Top cover of a robotic mower, 20,000 a year, in sun and rain. Datum (x,y,z) in mm: drive axle x 0, ground z 0, nose −x.

- Frame above, which carries it: (−52,±96,178), (25,±99,189), (125,±95,191), (198,±88,189).
- Camera hood: (−102,±60,171), (−82,±62,177).
- Keypad box: (−81,±32.5,166), (−57,±32.5,166). Its lead's plug is 22 mm wide.
- Camera foot: (−110,±13,166); small lead.
- Height dial: 70 mm, underside (155,0,204), 23 mm neck; seven settings, 75° to 291° from +x.
- Stop button: 104x39 mm from x 0, bottoms at z 188. Hinge pin 2.5 mm at x −26, z 205; arms at y ±27. Springs, 12 N together, at (18,±25,199). 10 mm magnet hangs through at x 22.
- Lid latch: 9 mm, (−13,0,203).
- Rain pins: 2.5 mm, (93,±5.5,205).
- Handle above x 250: leave finger room below z 185.
- Sealed housing below: z 153; z 175 at x −16 to 38; 98 mm dome at x 155, z 189. Splash walls on it at y ±83, x −76 to 113, up to z 190. Its 15 mm lead plugs reach z 182 at (−35,62), (5,±59) and (218,−40).

Nearly everything the owner touches lands on this cover, so I mould it in one piece and let its surface step down to each neighbour. ASA keeps its colour outdoors; the wall is 3 mm.

Camera and keypad stand in a bay with its floor at z 166. Water leaves it through a 9 mm hole that also passes the camera lead. The keypad lead goes through a 24 mm hole on top of a tower, 12 mm above that floor, so standing water can't reach it.

The stop button has its own well at z 188, with raised spring seats, two narrow trenches for its arms and an opening for the magnet. Two ears carry the hinge pin.

The dial lies in a shallow dish with seven engraved marks. Under the handle the deck is hollowed from z 163, falling 9° toward the tail so that it sheds water. Eight sunk seats in rounded ears take the frame screws from below.

The model, in build123d:

```python
"""Deck."""

import functools
import math
from bisect import bisect
from build123d import *

WALL = 3
DRAFT = 1.5
CORE_DRAFT = 0.6
FILLET = 1.5
ROOT = 0.8
SEAT_T = 2.5  # floor of a sunk screw seat
GAP = 0.4  # between neighbouring covers
SMALL_PILOT = 2.3
SMALL_CLEAR = 3.5
SMALL_BOSS = 6.4
BIG_MAGNET_D = 10
UP = (0, 0, 1)
DOWN = (0, 0, -1)
BLADE_X = 155  # dial and blade spindle
CUT_LOW, CUT_HIGH, CUT_SET, CUT_STEP = 20, 50, 45, 5
LEAD = 50  # of the height thread
STOP_HINGE = (-26, 205)
DECK_FIXINGS = [(-52, 96, 178), (25, 99, 189), (125, 95, 191), (198, 88, 189)]  # x, y, z where frame and deck meet
DECK_EAR = (8.5, 40)  # round each of those: radius, half its width where it runs out inside the deck
DECK_Y = (0, 30, 60, 80, 100, 120, 140, 160)
DECK_CROWN = {
    -165: (149, 148, 146, 141, 133, 121, 105, 86),
    -140: (164, 163, 161, 156, 148, 135, 118, 98),
    -100: (182, 181, 178, 173, 165, 152, 134, 112),
    -50: (197, 196, 193, 189, 182, 169, 149, 123),
    0: (206, 205, 202, 198, 191, 177, 154, 124),
    50: (209, 208, 205, 202, 195, 179, 153, 120),
    100: (209, 208.5, 206, 202.5, 196, 179, 152, 118),
    150: (207.5, 207, 204.5, 201, 194, 176, 149, 116),
    200: (204.5, 204, 201, 198, 192, 176, 150, 118),
    230: (198, 197, 194, 192, 189, 177, 153, 123),
    260: (183, 182, 179, 180, 183, 174, 153, 126),
    290: (162, 161, 159, 160, 161, 156, 141, 120),
    345: (128, 128, 127, 126, 124, 120, 112, 100),
}
DECK_EDGE = [(-151, 0), (-149, 36), (-142, 72), (-92, 78), (-88, 87), (-25, 91), (50, 91), (150, 85), (235, 77), (272, 66), (286, 38), (289, 0)]
DECK_EDGE_CORNERS = (2, 3, 4)
CHIN_Z = 152.5
CHIN_LEAN = 20
BAY_Z = 166  # floor of the bay for camera and keypad
BAY = [(-170, 67), (-112, 67), (-112, 44), (-33, 44)]
CAMERA_WAY, CAMERA_WAY_D = (-108.5, -25.5), 9  # drains the bay, and passes the camera lead's small plug
KEY_WAY = (-78, 5)
KEY_TOWER = (36, 178)
GROMMET_HOLE = 24
FINGER_WELL, FINGER_HALF, FINGER_FALL, FINGER_FLARE = (250, 163), 38, 9, 36  # under the handle: x, z where its floor begins; degrees
DISH_Z, DISH_FLOOR_R, DISH_RIM_R = 204.5, 44.5, 50
DIAL_HOLE_D = 25
TICK_LENGTH, TICK_WIDTH, TICK_DEPTH = 5, 1.2, 0.5
RAIN_X, RAIN_Z, RAIN_FLOOR_R, RAIN_RIM_R, RAIN_PIN_Y = 93, 205, 9.5, 14.5, 5.5
RAIN_RIB = (14, 2, 5.5)
LATCH_X = -13
LATCH_SEAT_Z = 203
LATCH_BODY = (9, 19)
LATCH_FLANGE = (11, 1)
LID_PIN_D = 2.5
LID_PIN_Y = 32
HOOD_FIXINGS = [(-102, 60, 171), (-82, 62, 177)]
VISOR_END = (-123, 66)
VISOR_FIXING = (-110, 13)
STOP_BASE = [(0.5, 52), (14, 52), (39, 36)]
STOP_WELL_Z = 188
STOP_POST = (18, 25)
STOP_GUIDE_Z = 199
STOP_GUIDE_D = 15.2
STOP_GUIDE_HOLE = 7.4
STOP_ARM_Y = 27
STOP_TRENCH = (3.6, 190)
STOP_MAGNET = (22, 180)  # x, z; south pole down
DIAL_Z = 204
DIAL_R = 35
DIAL_ANGLE = 255
SPLASH_Y = 83
CONSOLE_FIXINGS = [(-81, 32.5), (-57, 32.5)]
RAIN_PIN_D = 2.5


def sin(degrees):
    return math.sin(math.radians(degrees))


def cos(degrees):
    return math.cos(math.radians(degrees))


def tan(degrees):
    return math.tan(math.radians(degrees))


def both(points, across=1):
    """The points, and their mirror images on the other side of the mower."""
    return list(points) + [tuple(-v if k == across else v for k, v in enumerate(p)) for p in reversed(points) if p[across]]


def curve(knots, values):
    """The natural cubic spline through the values, as a function."""
    n, h = len(knots), [b - a for a, b in zip(knots, knots[1:])]
    lower, right, bend = [0] * n, [0] * n, [0] * n
    for i in range(1, n - 1):
        pivot = 2 * (h[i - 1] + h[i]) - h[i - 1] * lower[i - 1]
        lower[i] = h[i] / pivot
        right[i] = (6 * ((values[i + 1] - values[i]) / h[i] - (values[i] - values[i - 1]) / h[i - 1]) - h[i - 1] * right[i - 1]) / pivot
    for i in range(n - 2, 0, -1):
        bend[i] = right[i] - lower[i] * bend[i + 1]

    def at(t):
        i = min(max(bisect(knots, t) - 1, 0), n - 2)
        b = (t - knots[i]) / h[i]
        a = 1 - b
        return a * values[i] + b * values[i + 1] + ((a ** 3 - a) * bend[i] + (b ** 3 - b) * bend[i + 1]) * h[i] ** 2 / 6
    return at


def crown(ys, rows):
    """The height of a smooth, symmetric surface at x, y; with depth, that of the surface so far inside it."""
    across = [curve([-y for y in ys[:0:-1]] + list(ys), row[:0:-1] + row) for row in rows.values()]
    along = functools.cache(lambda y: curve(list(rows), [section(y) for section in across]))

    def height(x, y, depth=0):
        slope_x, slope_y = along(y)(x + 0.5) - along(y)(x - 0.5), along(y + 0.5)(x) - along(y - 0.5)(x)
        return along(y)(x) - depth * math.hypot(1, slope_x, slope_y)
    height.span = min(rows), max(rows)
    return height


deck_top = crown(DECK_Y, DECK_CROWN)


@functools.cache
def under(height, depth=0, drop=0):
    """All that lies under a crown: depth is measured square to it, drop straight down."""
    x0, x1 = height.span
    xs, ys = [x0 + (x1 - x0) * k / 28 for k in range(29)], range(-160, 161, 16)
    wires = []
    for x in xs:
        top = Edge.make_spline([(x, y, height(x, y, depth) - drop) for y in ys], parameters=list(range(len(ys))))
        wires.append(Wire([top, *Wire.make_polygon([top @ 1, (x, ys[-1], 0), (x, ys[0], 0), top @ 0], close=False).edges()]))
    return Solid.make_loft(wires)


def ring(half, corners, spacing):
    """A closed, symmetric outline through points that run from nose to tail on the +y side: smooth except at the corners."""
    order = both([(k, p[1]) for k, p in enumerate(half)])
    points, guide = both(half), both(spacing)
    breaks = [j for j, (k, _) in enumerate(order) if k in corners]
    edges = []
    for a, b in zip(breaks, breaks[1:] + [breaks[0] + len(points)]):
        run, steps = [points[j % len(points)] for j in range(a, b + 1)], [0]
        for j in range(a, b):
            steps.append(steps[-1] + math.dist(guide[j % len(points)][:2], guide[(j + 1) % len(points)][:2]))
        edges.append(Edge.make_line(*run) if len(run) == 2 else Edge.make_spline(run, parameters=steps))
    return Wire(edges)


def shifted(normals, depth):
    """The shortest step that goes so deep behind faces with these normals."""
    step = Vector()
    for _ in range(60):
        step += sum((n * (depth - step.dot(n)) for n in normals), Vector()) / len(normals) * 0.5
    return step


def leaning(edge, corners, lean, z0, z1, depth=0):
    """A wall from z0 to z1 through the points of edge, leaning inward by lean as it rises."""
    points, levels = [Vector(*p) for p in both(edge)], [[], []]
    for i, (x, y, z) in enumerate(edge):
        runs = [points[(i + 1) % len(points)] - points[i], points[i] - points[i - 1]]
        normals = [Vector(run.Y, -run.X).normalized() for run in runs]
        inward = shifted(normals, 1) if i in corners else (normals[0] + normals[1]).normalized()
        for level, height in zip(levels, (z0, z1)):
            amount = (height - z) * tan(lean) + depth / cos(lean)
            level.append((x + inward.X * amount, (y + inward.Y * amount) * bool(y), height))
    return Solid.make_loft([ring(level, corners, edge) for level in levels], ruled=True)


def outline(points, radius=0, inset=0):
    """A polygon with round corners, moved inward by inset."""
    corners = [Vector(*p) for p in points]
    turn = math.copysign(1, sum(a.cross(b).Z for a, b in zip(corners, corners[1:] + corners[:1])))
    marks = []
    for before, p, after in zip(corners[-1:] + corners, corners, corners[1:] + corners[:1]):
        a, b = (p - before).normalized(), (after - p).normalized()
        p += Vector(-a.Y - b.Y, a.X + b.X) * turn * inset / (1 + a.dot(b))
        r = radius and max(radius - inset * math.copysign(1, turn * a.cross(b).Z), 0.5)
        half = math.acos(min(a.dot(b), 1)) / 2
        marks.append((p - a * r * math.tan(half), p + (b - a).normalized() * r * (1 / math.cos(half) - 1), p + b * r * math.tan(half)))
    edges = []
    for mark, following in zip(marks, marks[1:] + marks[:1]):
        edges += [Edge.make_three_point_arc(*mark)] * bool(radius) if radius else []
        edges.append(Edge.make_line(mark[2], following[0]))
    return Wire(edges)


def prism(points, start, end, radius=0, inset=0, draft=DRAFT, plane=Plane.XY):
    """An outline drawn at start and extruded to end, narrowing by the draft on the way."""
    ends = ((start, inset), (end, inset + abs(end - start) * tan(draft)))
    return Solid.make_loft([plane.offset(at) * outline(points, radius, by) for at, by in ends], ruled=True)


def rectangle(x0, x1, y0, y1):
    return [(x0, y0), (x1, y0), (x1, y1), (x0, y1)]


def block(x0, x1, y0, y1, z0, z1):
    return Solid.make_box(x1 - x0, y1 - y0, z1 - z0, Plane((x0, y0, z0)))


def peg(at, d, length, way=UP, draft=0):
    """A round boss or hole that has diameter d where it begins and widens by the draft along its way."""
    plane = Plane(at, z_dir=way)
    return Solid.make_cone(d / 2, d / 2 + length * tan(draft), length, plane) if draft else Solid.make_cylinder(d / 2, length, plane)


def pilot(at, d, depth, way=UP):
    """The cored hole for a screw that forms its own thread."""
    return peg(Vector(at) - Vector(way), d + 0.1, depth + 1, way, -CORE_DRAFT)


def stalk(at, d, length, way=UP, draft=0):
    """The same as a loft, for a boss or cup that runs into a sculpted wall."""
    plane = Plane(Location(Plane(at, z_dir=way)) * Rot(0, 0, 20))
    return Solid.make_loft([Wire.make_circle(d / 2 + s * tan(draft), plane.offset(s)) for s in (0, length / 2, length)])


def turned(profile, at=(0, 0, 0), way=UP):
    """A profile of (radius, height) points revolved about its axis; a third number rounds that corner."""
    section = Face(Wire.make_polygon([(r, 0, z) for r, z, *_ in profile]))
    for r, z, blend in (point for point in profile if len(point) == 3):
        section = section.fillet_2d(blend, section.vertices().sort_by_distance((r, 0, z))[:1])
    return Plane(at, z_dir=way) * Solid.revolve(section, 360, Axis.Z)


def one(shape):
    """The body that a chain of cuts leaves."""
    solids = [s for part in shape for s in part.solids()] if isinstance(shape, list) else shape.solids()
    return max(solids, key=lambda s: s.volume)


def less(solid, *tools):
    """The solid after each tool, or list of tools, in turn is taken from it."""
    for tool in tools:
        solid = one(solid.cut(*tool) if isinstance(tool, list) else solid.cut(tool))
    return solid


def rounded(solid, radius, where):
    """The solid with a blend on each edge whose middle passes the test."""
    return one(solid.fillet(radius, [e for e in solid.edges() if where(e @ 0.5)]))


def sharp_edges(shape, where, sign):
    """The edges whose middle passes the test, and where the surface folds outward (1) or inward (-1) by 30 degrees or more."""
    sides = {}
    for face in shape.faces():
        for edge in face.edges():
            if where(edge @ 0.5):
                sides.setdefault(edge, []).append(face.normal_at(edge @ 0.5))
    return [edge for edge, normals in sides.items() if sign * normals[0].cross(normals[-1]).dot(edge % 0.5) > sin(30)]


def eased(solid, radius, where=lambda p: True):
    """The solid with its outside corners rounded; taken from a piece, it leaves blends in the inside corners."""
    return one(solid.fillet(radius, sharp_edges(solid, where, 1)))


def round_about(fixings, radius):
    """The test for what lies within the radius of these upright screws, on either side of the mower."""
    return lambda p: any(math.dist((p.X, p.Y), fixing[:2]) < radius for fixing in both(fixings))


def floored(pocket, radius):
    """The pocket with a blend round its floor."""
    return one(pocket.fillet(radius, pocket.faces().sort_by(Axis.Z)[0].edges()))


def cups(fixings, boss, depth):
    """Sunk seats for the screw bosses of the piece above, as seen so deep inside the wall."""
    return [stalk((x, y, z - depth * SEAT_T / WALL), boss + 1.4 + 2 * depth * 0.7, 70, UP, DRAFT) for x, y, z in both(fixings)]


def dish(x, floor_z, floor_r, rim_r, rise, depth):
    return turned([(0, -depth), (floor_r + depth * 0.4, -depth), (floor_r + depth * 0.4 + 2.5 * (rim_r - floor_r), 2.5 * rise - depth), (0, 2.5 * rise - depth)], (x, 0, floor_z))


def deck_plan(depth=0):
    """The deck's outline, with an ear round each fixing; only the chin has a flange."""
    sides = leaning([(x, y, 160) for x, y in DECK_EDGE], DECK_EDGE_CORNERS, 0.3, 140, 225, -depth)
    radius, half = DECK_EAR
    ear = Pos(0, radius / cos(45), 0) * prism([(0, 0), (-half, -half), (half, -half)], 141, 224, radius, -depth, 0.3)
    return one(sides.fuse(*[Location((x, y, 0), (0, 0, 180 * (y < 0))) * ear for x, y, _ in both(DECK_FIXINGS)]))


def finger_well(depth=0):
    """The hollow under the handle, open to the tail, as seen so deep inside its walls."""
    x, z = FINGER_WELL
    inset = -depth * tan(45 - FINGER_FLARE / 2)
    return Location((x, 0, z), (0, FINGER_FALL, 0)) * prism(rectangle(0, 110, -FINGER_HALF, FINGER_HALF), -depth, 50, 10, inset, -FINGER_FLARE)


def stop_ears():
    """They carry the stop button's hinge pin, under the lid."""
    x, z = STOP_HINGE
    return [fin([(x - 5, z - 9), (x - 3.8, z + 4), (x + 3.8, z + 4), (x + 7, z - 9)], side * (LID_PIN_Y - 2.2), 4.6, z - 8, z + 5) for side in (1, -1)]


@functools.cache
def deck_body(depth=0):
    """The deck as a solid before it is trimmed to its outline, so deep inside its outer face; a wall deep it is the hollow, whose corners are round."""
    chin = [(x + 0.5, y, CHIN_Z) for x, y in DECK_EDGE[:3]] + [(-124, 124, CHIN_Z), (300, 126, CHIN_Z)]
    body = one(under(deck_top, depth) & leaning(chin, (3, 4), CHIN_LEAN, 126 - depth, 216, depth))
    body = body if depth else one(body.fuse(*stop_ears()))
    guides = [peg((x, y, STOP_GUIDE_Z - depth * SEAT_T / WALL), STOP_GUIDE_D - 1.4 * depth, 20, DOWN, DRAFT) for x, y in both([STOP_POST])]
    tower = peg((*KEY_WAY, KEY_TOWER[1] - depth), KEY_TOWER[0] - 2 * depth, 20, DOWN, DRAFT)
    tower = rounded(tower, ROOT + WALL - depth, lambda p: p.Z > KEY_TOWER[1] - depth - 0.1)
    well, (width, floor) = [(STOP_BASE[0][0] - 0.6, STOP_BASE[0][1]), *STOP_BASE[1:]], STOP_TRENCH
    trenches = [prism(rectangle(BAY[-1][0] - 2, 2, y - width / 2, y + width / 2), floor - depth, 225, 0, -depth, -CORE_DRAFT) for y in (STOP_ARM_Y, -STOP_ARM_Y)]
    trenches = [rounded(trench, ROOT + depth, lambda p: p.Z < floor + 0.1 and BAY[-1][0] < p.X < 0) for trench in trenches]
    pockets = [less(prism(both(BAY), BAY_Z - depth, 225, 5.5, -depth, -DRAFT), tower), less(prism(both(well), STOP_WELL_Z - depth, 225, 2, -depth - 0.9, -CORE_DRAFT), guides), finger_well(depth)]
    body = less(body, *[floored(pocket, FILLET + depth) for pocket in pockets], trenches)
    if depth == WALL:
        at_roof = lambda p: abs(p.Z - deck_top(p.X, p.Y, WALL)) < 0.2 and VISOR_END[0] - 2 < p.X < DECK_EDGE[-1][0] - 4 and abs(p.Y) < SPLASH_Y
        body = eased(body, FILLET, lambda p: at_roof(p) or BAY[-1][0] < p.X < 0 and abs(abs(p.Y) - STOP_ARM_Y) < width + WALL)
    seats = [floored(cup, 0.5 + 0.7 * depth) for cup in cups(DECK_FIXINGS + HOOD_FIXINGS, SMALL_BOSS, depth)]
    body = less(body, dish(BLADE_X, DISH_Z, DISH_FLOOR_R, DISH_RIM_R, 4, depth), dish(RAIN_X, RAIN_Z, RAIN_FLOOR_R, RAIN_RIM_R, 4, depth), seats)
    return eased(body, ROOT, round_about(DECK_FIXINGS + HOOD_FIXINGS[1:], SMALL_BOSS + 0.2)) if depth == WALL else body


def tick_angles():
    return [DIAL_ANGLE + (cut - CUT_SET) * 360 / LEAD for cut in range(CUT_LOW, CUT_HIGH + 1, CUT_STEP)]


def fin(points, y, thickness, root, tip):
    """A plate along the mower with this outline, thinning from its root to its tip."""
    plate = prism(rectangle(-170, 170, y - thickness / 2, y + thickness / 2), root, tip, draft=0.6)
    return one(plate & prism(points, -y - 5, -y + 5, 0.8, draft=0, plane=Plane.XZ))


tick = prism(rectangle(DIAL_R + 2.5, DIAL_R + 2.5 + TICK_LENGTH, -TICK_WIDTH / 2, TICK_WIDTH / 2), -TICK_DEPTH, 1, draft=-10)
length, width, height = RAIN_RIB
with BuildPart() as deck:
    add(deck_body())
    add(deck_body(WALL), mode=Mode.SUBTRACT)
    add(deck_plan(), mode=Mode.INTERSECT)
    add(block(-170, -100, -100, 100, 130, CHIN_Z), mode=Mode.SUBTRACT)
    # rain sensor, lid catch, and bosses under the camera
    add(prism(rectangle(RAIN_X - length / 2, RAIN_X + length / 2, -width / 2 - 0.3, width / 2 + 0.3), RAIN_Z - 1, RAIN_Z + height, 0.8, draft=5))
    add([peg((RAIN_X, y, RAIN_Z - 7), 6, 5, UP, DRAFT) for y in (RAIN_PIN_Y, -RAIN_PIN_Y)])
    add(stalk((LATCH_X, 0, LATCH_SEAT_Z - 9), LATCH_BODY[0] + 4, 8.5, UP, 1))
    add([peg((x, y, BAY_Z - 9), SMALL_BOSS, 7, UP, 0.7) for x, y in both([VISOR_FIXING])])
    holes = [peg((x, y, z + 1), SMALL_CLEAR, 5, DOWN) for x, y, z in both(DECK_FIXINGS + HOOD_FIXINGS)]
    holes += [peg((x, y, BAY_Z + 1), SMALL_CLEAR, 5, DOWN) for x, y in both(CONSOLE_FIXINGS)]
    holes += [pilot((x, y, BAY_Z), SMALL_PILOT, 10, DOWN) for x, y in both([VISOR_FIXING])]
    holes += [peg((*CAMERA_WAY, BAY_Z + 1), CAMERA_WAY_D, 5, DOWN), peg((*KEY_WAY, KEY_TOWER[1] + 1), GROMMET_HOLE, 5, DOWN)]
    holes += [peg((x, y, STOP_GUIDE_Z + 1), STOP_GUIDE_HOLE, 5, DOWN) for x, y in both([STOP_POST])]
    holes += [peg((STOP_HINGE[0], -40, STOP_HINGE[1]), LID_PIN_D + 0.1, 80, (0, 1, 0))]
    holes += [peg((STOP_MAGNET[0], 0, STOP_WELL_Z + 1), BIG_MAGNET_D + 7.5, 5, DOWN), peg((BLADE_X, 0, DISH_Z + 1), DIAL_HOLE_D, 5, DOWN)]
    holes += [peg((RAIN_X, y, RAIN_Z + 1), RAIN_PIN_D - 0.08, 9, DOWN) for y in (RAIN_PIN_Y, -RAIN_PIN_Y)]
    holes += [peg((LATCH_X, 0, LATCH_SEAT_Z + 1), LATCH_BODY[0] - 0.08, 11, DOWN)]
    add(holes, mode=Mode.SUBTRACT)
    add(stalk((LATCH_X, 0, LATCH_SEAT_Z), LATCH_FLANGE[0] + 0.6, 4, UP, 3), mode=Mode.SUBTRACT)
    add(floored(peg((BLADE_X, 0, DIAL_Z - GAP), 2 * DIAL_R + 1.6, 3), 0.6), mode=Mode.SUBTRACT)
    add([Location((BLADE_X, 0, DISH_Z), (0, 0, a)) * tick for a in tick_angles()], mode=Mode.SUBTRACT)

result = deck.part
```
